A drill chuck closes when this screw advances and pushes three jaws down a cone. Turned back, it must pull them open again. Positions run forward from the screw's rear end.

- Body: M12 x 1.25 left-hand thread, tapped 23.3 mm long. With the jaws open, its front face must stop the screw at 24.8 mm. The B16 arbor in its socket then ends at -0.5 mm.
- Jaws: three at 120°, each with a heel 4 mm wide, 5.2 mm at its outer front corners, and 1.85 mm thick, its rear face at 29.3 mm. Ahead of it is a neck 2.4 mm wide and 1.9 mm long. The heels slide 6.55 mm radially.
- Guide: 20.7 mm chamber, narrowing at 20° a side from 29.6 mm and ending at 33.3 mm, with the jaws shut.
- Drill shanks up to 13 mm should reach past the whole length of the jaws.
- Thrust is 15 kN at 15 Nm, with hammer blows.
- Greased; 20,000 a year.

The screw pushes with 15 kN but has thin lips around the jaws' heels. A hard case would go right through those lips and leave them brittle, so I use 42CrMo4, hardened and tempered throughout. It is turned from bar, and the thread is lapped after hardening.

Three T-slots run in from the rim, 2 mm high with round ends for a 2 mm cutter, and 2.55 mm wide at the throat. Lips 1.5 mm thick pull the jaws back. The push comes on the slot floor: 5 kN on about 13 mm² a jaw with a 13 mm shank, or 385 MPa.

A 13.4 mm recess, 3.6 mm deep, lets the shank enter the head, so the jaws grip along their whole length. Behind the slots the head is 4.5 mm thick. A 10.2 mm relief with a 1 mm fillet joins it to the thread, and carries 15,000 / 82 = 183 MPa in compression. The fillet runs out to 12.2 mm across, so the body's thread, 10.65 mm inside, would strike it about 0.4 mm before the faces meet. I therefore ask the body's designer to countersink the thread's mouth to 12.5 mm at 90°. That clears the fillet, so the faces meet at 24.8 mm, and it leaves 5 mm of full thread engaged with the jaws shut.

The model, in FreeCAD:

```python
"""Driver."""

from math import cos, radians, sin, tan

import FreeCAD as App
import Part
from FreeCAD import Vector

SHUT_L = 89.3
CONE = 20  # half-angle of the jaw seat
SLOPE = tan(radians(CONE))
STROKE = 18  # of the driver: the jaws open to 13.6, and to 13.1 with all play taken up
B16_L = 24
SHORTENED = 2.5  # at the mouth: the gauge plane lies so far behind the body, and a standard arbor goes 21.5 in
SOCKET_L = B16_L - SHORTENED
SCREW_D = 12
THIRDS = (0, 120, 240)
JAW_L = 20
HEEL_T = 1.85
HEEL_NECK_W = 2.4
JAW_Z = SHUT_L - JAW_L
JAW_PLAY = 0.15
HEAD_D, HEAD_BACK, HEAD_LIP = 20.5, 4.5, 1.5
SHANK_BORE, SHANK_DEPTH = 13.4, 3.6  # the drill goes into the head, so that the jaws grip with their whole length
TEE_W, TEE_T, THROAT_W = 6.2, HEEL_T + JAW_PLAY, HEEL_NECK_W + JAW_PLAY
STEM_RELIEF_D, STEM_RELIEF_W, STEM_RAMP, STEM_CHAMFER, STEM_FILLET = 10.2, 3.2, 2, 0.9, 1  # the fillet needs a 12.5 countersink in the body
ARBOR_GAP = 0.5  # between the stem and the end of a standard B16 arbor, with the jaws wide open
DRIVER_Z = SOCKET_L + ARBOR_GAP + STROKE
TEE_Z = JAW_Z - DRIVER_Z
STEM_L, DRIVER_L = TEE_Z - HEAD_BACK, TEE_Z + TEE_T + HEAD_LIP
HEAD_END_D = HEAD_D - 2 * (DRIVER_L - TEE_Z) * SLOPE


def polar(r, angle):
    return r * cos(radians(angle)), r * sin(radians(angle))


def half_section():
    """A face to revolve about z, with the fillet between stem and head."""
    fillet_r, fillet_z = STEM_RELIEF_D / 2 + STEM_FILLET, STEM_L - STEM_FILLET
    dx, dz = polar(STEM_FILLET, 135)
    fillet_start = Vector(STEM_RELIEF_D / 2, 0, fillet_z)
    fillet_end = Vector(fillet_r, 0, STEM_L)
    stem = Part.makePolygon([
        Vector(0, 0, DRIVER_L), Vector(0, 0, 0), Vector(STEM_RELIEF_D / 2, 0, 0),
        Vector(SCREW_D / 2, 0, STEM_CHAMFER), Vector(SCREW_D / 2, 0, STEM_L - STEM_RELIEF_W),
        Vector(STEM_RELIEF_D / 2, 0, STEM_L - STEM_RELIEF_W + STEM_RAMP), fillet_start])
    fillet = Part.Arc(fillet_start, Vector(fillet_r + dx, 0, fillet_z + dz), fillet_end).toShape()
    head = Part.makePolygon([
        fillet_end, Vector(HEAD_D / 2, 0, STEM_L), Vector(HEAD_D / 2, 0, TEE_Z),
        Vector(HEAD_END_D / 2, 0, DRIVER_L), Vector(0, 0, DRIVER_L)])
    return Part.Face(Part.Wire(stem.Edges + [fillet] + head.Edges))


def tee_slot():
    """A T-slot with round ends, from the axis out along x and open at the top."""
    y, throat_y = (TEE_W - TEE_T) / 2, THROAT_W / 2
    mid_z, lip_z, top_z = TEE_Z + TEE_T / 2, TEE_Z + TEE_T, DRIVER_L + 1
    floor = Part.makePolygon([Vector(0, -y, TEE_Z), Vector(0, y, TEE_Z)])
    right = Part.Arc(Vector(0, y, TEE_Z), Vector(0, TEE_W / 2, mid_z), Vector(0, y, lip_z)).toShape()
    throat = Part.makePolygon([
        Vector(0, y, lip_z), Vector(0, throat_y, lip_z), Vector(0, throat_y, top_z),
        Vector(0, -throat_y, top_z), Vector(0, -throat_y, lip_z), Vector(0, -y, lip_z)])
    left = Part.Arc(Vector(0, -y, lip_z), Vector(0, -TEE_W / 2, mid_z), Vector(0, -y, TEE_Z)).toShape()
    profile = Part.Face(Part.Wire(floor.Edges + [right] + throat.Edges + [left]))
    return profile.extrude(Vector(HEAD_D, 0, 0))


driver = half_section().revolve(Vector(0, 0, 0), Vector(0, 0, 1), 360)
driver = driver.cut(Part.makeCylinder(SHANK_BORE / 2, SHANK_DEPTH + 1, Vector(0, 0, DRIVER_L - SHANK_DEPTH)))
slot = tee_slot()
for a in THIRDS:  # three T-slots
    driver = driver.cut(slot.rotated(Vector(0, 0, 0), Vector(0, 0, 1), a))

result = driver
Part.show(result)
```
